Rocker that stops a busbar adapter from being lifted off its top bar. Datum: the pivot axis; y rearward, z up (mm).
- Bar: front face y -4, top edge z -10.5, width 12, 15, 20, 25 or 30. Each width is to be held with under 1 mm of play.
- Load: 50 N, the bar pressing down on the rocker.
- Pivot pin: 6.3 diameter with flats 4.4 apart. It also drives a second rocker, so there must be no free play between pin and rocker.
- Spring: 3.0 inside, seats at y -2, z 15.5 and pushes forward.
- Button: its end stands at y -6.8, z 12 to 19, and pushes rearward by 6.2. That must clear every bar.
- The slot is 4.9 wide; its front wall at y -17 ends the swing.
- 40,000 a year.

Five bar widths need five stops, and a single rocker can hold them all if each is used at its own angle. I cut five steps at 0, 5, 9.5, 13.2 and 16.4° of swing, each with a 2 mm tread and 0.7 mm of play. The bar's face holds the rocker at the right angle by itself. Every tread in use lies in front of the pivot, so the load draws it further under the bar.

The button swings the rocker 23°, until its toe meets the front wall. The widest bar is free at 19.2°.

It is a flat moulding, 3.8 mm thick, in PA6-GF30 V0, parted in its middle plane. A tread sees 50 / (2 × 3.8) = 7 MPa. The hub's slot is 4.5 mm wide, and four small crush ribs leave 4.32 mm between them, so they grip the 4.4 mm flats without asking for a tight mould tolerance. A round cam meets the button, and a 2.6 mm peg centres the spring.

CAD program (FreeCAD, mm):

```python
"""Latch. Rocker with one step for each bar width. The step in use lies in front of the pivot, so a lift draws it under the bar.
The pivot axis, the brief's datum, lies at y 27, z 178.5 here."""

import FreeCAD as App
import Part
from FreeCAD import Vector
from math import cos, radians, sin, sqrt

WALL = 2
PLAY = 0.2
SIDES = (-1, 1)
BAR_TOP = 168
BAR_FACE = 23
BAR_WIDTHS = (12, 15, 20, 25, 30)
HEAD_Y = 40
DUCT_Y = 10
LATCH_THICK = 3.8
PIVOT_Y, PIVOT_Z, PIVOT_D = 27, 178.5, 6.5
STEP_ANGLES, TREAD, STEP_PLAY, SWING = (0, 5, 9.5, 13.2, 16.4), 2, 0.7, 23
NOSE = [(37.3, 133), (35.5, 130.7)]
NOSE_RECESS = [(29.5, 132.5), (34.5, 132.5), (28, 145.5), (24, 145.5)]
NECK_Y, NECK_Z, TOE_Z = 17, (159, 172), 133.8
CAM_Y, CAM_Z, CAM_R = 22.5, 193.5, 2.3
SPRING_Y = (25, HEAD_Y - 1.5)
SPRING_Z = 194
PEG_D = 2.6
FLATS = 4.4
KEY_PLAY = 0.1
CRUSH, CRUSH_D, CRUSH_LONG, CRUSH_PITCH = 0.08, 0.5, 2, 3.6  # interference and sizes of the ribs in the latch's hub


def points(corners):
    """Corners given as y, z, as points on the YZ plane."""
    return [Vector(0, y, z) for y, z in corners]


def prism(outline, x, amount):
    """A closed wire on the YZ plane, moved to x and extruded by `amount` each way."""
    return Part.Face(outline).translated(Vector(x - amount, 0, 0)).extrude(Vector(2 * amount, 0, 0))


def swung(y, z, angle):
    """Where a point of the latch lies at rest, if it lies at y, z with the latch swung in by `angle`."""
    c, s = cos(radians(angle)), sin(radians(angle))
    return PIVOT_Y + (y - PIVOT_Y) * c - (z - PIVOT_Z) * s, PIVOT_Z + (y - PIVOT_Y) * s + (z - PIVOT_Z) * c


steps = [swung(BAR_FACE + y, BAR_TOP - wide - STEP_PLAY, angle) for wide, angle in zip(BAR_WIDTHS, STEP_ANGLES) for y in (0, TREAD)]
toe = swung(DUCT_Y, TOE_Z, SWING)  # ends the swing on the slot's front wall
arm = [toe, *[(NECK_Y, z) for z in NECK_Z], (CAM_Y, PIVOT_Z + 4), (CAM_Y, CAM_Z - CAM_R)]
head = [(CAM_Y, CAM_Z + CAM_R), (SPRING_Y[0], CAM_Z + CAM_R), (SPRING_Y[0], SPRING_Z - 3),
        (PIVOT_Y + 4, PIVOT_Z + 3), (PIVOT_Y + 2, PIVOT_Z - 4.5), (BAR_FACE, BAR_TOP + 1)]
cam = Part.Arc(*points([arm[-1], (CAM_Y - CAM_R, CAM_Z), head[0]])).toShape()
outline = Part.Wire(Part.makePolygon(points(head + steps + NOSE + arm)).Edges + [cam])
latch = prism(outline, 0, LATCH_THICK / 2)
hub = Part.makeCylinder(PIVOT_D / 2 + WALL, LATCH_THICK, Vector(-LATCH_THICK / 2, PIVOT_Y, PIVOT_Z), Vector(1, 0, 0))
latch = latch.fuse(hub).removeSplitter()

# keyed to the pin's flats
key_r = (PIVOT_D - PLAY + KEY_PLAY) / 2
key_y = (FLATS + KEY_PLAY) / 2
key_z = sqrt(key_r**2 - key_y**2)
a, b, c, d, top, bottom = points([
    (PIVOT_Y - key_y, PIVOT_Z - key_z), (PIVOT_Y + key_y, PIVOT_Z - key_z),
    (PIVOT_Y + key_y, PIVOT_Z + key_z), (PIVOT_Y - key_y, PIVOT_Z + key_z),
    (PIVOT_Y, PIVOT_Z + key_r), (PIVOT_Y, PIVOT_Z - key_r)])
key = Part.Wire([Part.Arc(a, bottom, b).toShape(), Part.makeLine(b, c), Part.Arc(c, top, d).toShape(), Part.makeLine(d, a)])
latch = latch.cut(prism(key, 0, LATCH_THICK / 2))

# crush ribs grip the flats, so that the left latch follows the right one without play
ribs = [Part.makeCylinder(CRUSH_D / 2, CRUSH_LONG,
                          Vector(-CRUSH_LONG / 2, PIVOT_Y + i * (FLATS - CRUSH + CRUSH_D) / 2, PIVOT_Z + j * CRUSH_PITCH / 2),
                          Vector(1, 0, 0))
        for i in SIDES for j in SIDES]
latch = latch.multiFuse(ribs).removeSplitter()

recess = Part.makePolygon(points(NOSE_RECESS + NOSE_RECESS[:1]))
for s in SIDES:
    latch = latch.cut(prism(recess, s * LATCH_THICK / 2, 1))

peg = Part.makeCylinder(PEG_D / 2, 3, Vector(0, SPRING_Y[0] - 1.5, SPRING_Z), Vector(0, 1, 0))
latch = latch.fuse(peg).removeSplitter()

result = latch
Part.show(result)
```
